Inside a robot's wrist, a greased gear room must be shut off from the motors behind it. An aluminium gear housing passes through the opening, and your part fills the gap round it.

Heights are from the milled floor that the housing stands on. The opening is 100 wide up to 29, then 92 wide inside the lid, up to 40. The housing is 88 wide up to 22, then slopes in to 56 wide at its flat top, 37 high. The lid comes down last, from above. The 100 width is that of a groove milled 2 deep into each side wall of the case; along the housing its bottom is flat for only 6 mm, and rounds in at a radius of 10 on either side. All walls are machined, to a few tenths across the gap. There is no pressure, only grease flung by gears, at up to about 60 °C. One per machine, 60 machines a year.

The gap is an arch, open at the floor, with steps and slopes that no standard ring follows. At 60 a year a mould isn't worth having, so I cut the arch by laser from 6 mm NBR sheet, which stands up to grease and to this temperature.

It seals by being slightly too big. Each leg is 6.8 wide for a gap of 6, and the crown 3.6 for a gap of 3, so the rubber is squeezed by 12 to 17 %. That takes up the walls' tolerance. The lid won't go down by hand: the flat of the crown, about 50 x 6 mm, pushes back with some 1 N/mm², which makes 300 N. The lid's eight M4 screws draw it down easily.

The legs reach 0.4 below the floor's level, so that their feet are pressed down as well. Outside, the arch steps in where the case ends and the lid begins, and so closes that corner too. It is pushed down over the housing from above before the lid goes on.

The part in FreeCAD (millimetres):

```python
"""Wrist bulkhead seal. Drawn free: the case's milled walls and the lid squeeze it onto the pinion housing, whose seat has sealant.

Heights run along Y from the milled floor at Y = 69, widths along Z, and the sheet's thickness along X from X = 750.
"""

import FreeCAD as App
import Part
from FreeCAD import Vector

CASE_RIM = 98
CASE_ROOM = 48
BLOCK_Y = 69
BLOCK_FRONT = [(BLOCK_Y, 44, 0), (91, 44, 4), (106, 28, 6)]
BULKHEAD_X, BULKHEAD_T, BULKHEAD_HALF, BULKHEAD_SQUEEZE = 750, 6, 50, 0.4
LID_ROOM_Y = 109


def both_sides(half):
    """The outline that half, on the +z side, makes with its mirror image."""
    return [*half, *[(y, -z, *rest) for y, z, *rest in half[::-1]]]


def prism(points, x, height):
    """A prism along +X through corners (y, z); a third number rounds that corner."""
    corners = [Vector(x, y, z) for y, z, *size in points]
    solid = Part.Face(Part.makePolygon([*corners, corners[0]])).extrude(Vector(height, 0, 0))
    for y, z, *size in points:
        if size and size[0]:
            middle = Vector(x + height / 2, y, z)
            edges = [e for e in solid.Edges if e.CenterOfMass.distanceToPoint(middle) < 1e-4]
            solid = solid.makeFillet(size[0], edges)
    return solid


s, foot, wall, lid = BULKHEAD_SQUEEZE, BLOCK_Y - BULKHEAD_SQUEEZE, BULKHEAD_HALF + BULKHEAD_SQUEEZE, CASE_ROOM - 2 + BULKHEAD_SQUEEZE
seal = prism(both_sides([(foot, wall), (CASE_RIM + s, wall), (CASE_RIM + s, lid), (LID_ROOM_Y + s / 2, lid)]), BULKHEAD_X, BULKHEAD_T)
seal = seal.cut(prism(both_sides([(y - s * (1 + (y == BLOCK_Y)), z - s, r) for y, z, r in BLOCK_FRONT]), BULKHEAD_X, BULKHEAD_T))

result = seal
Part.show(result)
```
